At each end of a robot's push link a hollow Ø45 mm pin, 86 mm long, runs in two tapered roller bearings, and this cap holds one end of the pin in the fork and sets the bearings' preload. Measured from the link's middle plane, the bearing's inner ring ends at 24 mm, a 55 × 75 × 8 mm lip seal fills 24 to 32 mm, the pin ends at 43 mm, and the fork has a Ø55 mm bore from 35 to 57 mm, then an Ø83 mm recess 9 mm deep (37 mm at one end) with six M5 threads on a 68 mm circle. The cap opposite has an M10 thread on the axis, facing the pin's 11 mm bore; 22 kN acts on this side at peak, no tool reaches behind the cap to remove it, and 400 are needed a year.

One spigot does three jobs: it fills the fork's bore, carries the seal's lip and presses on the bearing. It is Ø54.96 mm and 32.5 mm long, which leaves 0.5 mm to the inner ring for a preload shim. In the fork it bears at 22,000 / (55 × 22) = 18 MPa.

A Ø45 mm bore, 19 mm deep, takes the pin's end, with another 0.5 mm for a shim at its floor. An M10 screw through the middle and the hollow pin pulls both caps onto the pin. Its head sinks 11 mm and still has 11.5 mm of steel under it.

The Ø82 × 9 mm flange lies in the recess on six sunk M5 screws, so nothing stands out of the fork. Two M6 threads between them take jacking screws, which lift the cap out from the front.

Every main surface is round about one axis, so it is turned from C45 and then drilled. Plain C45 is enough at these pressures.

The part in CadQuery (millimetres):

```python
"""Link tie cap. Z = 0 is the seat of its flange, 57 mm from the link's middle plane; +Z points out of the fork."""

import cadquery as cq

LEAD_IN = 0.8  # chamfer of bores, spigots and shaft ends
SLIP = 0.04  # comes off every spigot and pin that is pushed in by hand
SHIM = 0.5  # chosen at assembly, in steps of 0.05, to set the preload of each pair of tapered roller bearings
CLEAR = {3: 3.4, 4: 4.5, 5: 5.5, 6: 6.6, 8: 9, 10: 11, 12: 13.5, 16: 17.5}
COUNTERBORE = {5.5: 10, 6.6: 11, 8: 17, 9: 15, 11: 18, 13.5: 20, 17.5: 26}
BEARING_BORE = 45  # 32009
SEAL_LAND, SEAL_WIDTH = 55, 8  # shaft diameter and width of the lip seal beside the bearing
LINK_EYE = 32
FORK_HALF = 66
CAP_D = 82
CAP_THICK = 9
CAP_CIRCLE = 68
TIE_D, TIE_HALF, TIE_HEAD = 10, 43, 55  # the screw through the pivot's pin; half, head: from the pin's middle to its ends, and to the screw's head

SEAT = FORK_HALF - CAP_THICK
START = LINK_EYE - SEAL_WIDTH + SHIM - SEAT  # free end of the spigot
FLOOR = TIE_HALF + SHIM - SEAT  # end of the cap's bore
TIE_SUNK = CAP_THICK - FLOOR - (TIE_HEAD - TIE_HALF - SHIM)

spigot = (
    cq.Workplane("XY", origin=(0, 0, START))
    .circle((SEAL_LAND - SLIP) / 2)
    .extrude(-START)
    .faces("<Z")
    .workplane(origin=(0, 0, START))
    .hole(BEARING_BORE, FLOOR - START)
    .faces("<Z")
    .edges()
    .chamfer(LEAD_IN)
)

cap = (
    cq.Workplane("XY")
    .circle(CAP_D / 2)
    .extrude(CAP_THICK)
    .edges("%CIRCLE")
    .chamfer(LEAD_IN)
    .union(spigot)
)

# cap screws
cap = (
    cap.faces(">Z")
    .workplane(origin=(0, 0, CAP_THICK))
    .polarArray(CAP_CIRCLE / 2, 0, 360, 6)
    .cboreHole(CLEAR[5], COUNTERBORE[CLEAR[5]], 5.5)
)

# tie screw
cap = (
    cap.faces(">Z")
    .workplane(origin=(0, 0, CAP_THICK))
    .cboreHole(CLEAR[TIE_D], COUNTERBORE[CLEAR[TIE_D]], TIE_SUNK)
)

# jacking taps: lift this cap; a drift through the pin then pushes the opposite one out
result = (
    cap.faces(">Z")
    .workplane(origin=(0, 0, CAP_THICK))
    .pushPoints([(0, CAP_CIRCLE / 2), (0, -CAP_CIRCLE / 2)])
    .hole(6)
)
```
